Fitters set the dogs of a sealed limit switch by a pointer that shows how far its shaft has turned, up to 75 degrees either way, while the lever itself may be clamped to the shaft at any angle. The pointer turns with the shaft's 7.27 mm ground knurl and rests on a shoulder 0.5 mm above a round boss; the boss is 16.3 mm across at its top, holds a 14 mm shaft seal there, and has marks cut into its side, 22.5 degrees to each side of its cross axis, while the lever's hub begins 1.5 mm above the shoulder. It carries no load, lives in coolant spray and chips, and 200,000 are needed a year.

Since the lever can be clamped at any angle, only something fixed to the shaft can show the shaft's own position. A plate 0.5 mm thick fits the 1.5 mm under the lever's hub. It is stamped from 304 stainless, which needs no coating in coolant.

The 7.2 mm hole is 0.07 mm smaller than the knurl, so the plate presses on and needs no other fixing. Two tabs, 6 mm wide and opposite each other, bend down past the boss's top edge by 1.3 mm, next to the marks, so one can be read from either side. Their inner faces stand 8.6 mm from the axis, 0.4 mm clear of the boss. The bends have an inside radius of 0.5 mm, equal to the thickness.

The disc is 17 mm across, so it also covers the 14 mm seal against falling chips.

CAD program (build123d, mm):

```python
"""Pointer plate."""

from build123d import *

LEVER_BORE = 7.3
KNURL_D = LEVER_BORE - 0.03  # over the ground crests of the shaft's straight knurl
POINTER_D, POINTER_HOLE, POINTER_T, TAB_W, TAB_Y, TAB_H = 17, KNURL_D - 0.07, 0.5, 6, 9.1, 2.3

with BuildPart() as plate:
    with BuildSketch(Plane.YZ):
        with BuildLine():
            FilletPolyline((-TAB_Y, POINTER_T - TAB_H), (-TAB_Y, POINTER_T), (TAB_Y, POINTER_T), (TAB_Y, POINTER_T - TAB_H), radius=2 * POINTER_T)
            offset(amount=POINTER_T, side=Side.RIGHT)
        make_face()
    extrude(amount=TAB_W / 2, both=True)
    with BuildSketch():
        Circle(POINTER_D / 2)
        Rectangle(POINTER_D, 2 * TAB_Y - 4 * POINTER_T, mode=Mode.INTERSECT)
    extrude(amount=POINTER_T)
    Hole(POINTER_HOLE / 2)

result = plate.part
```
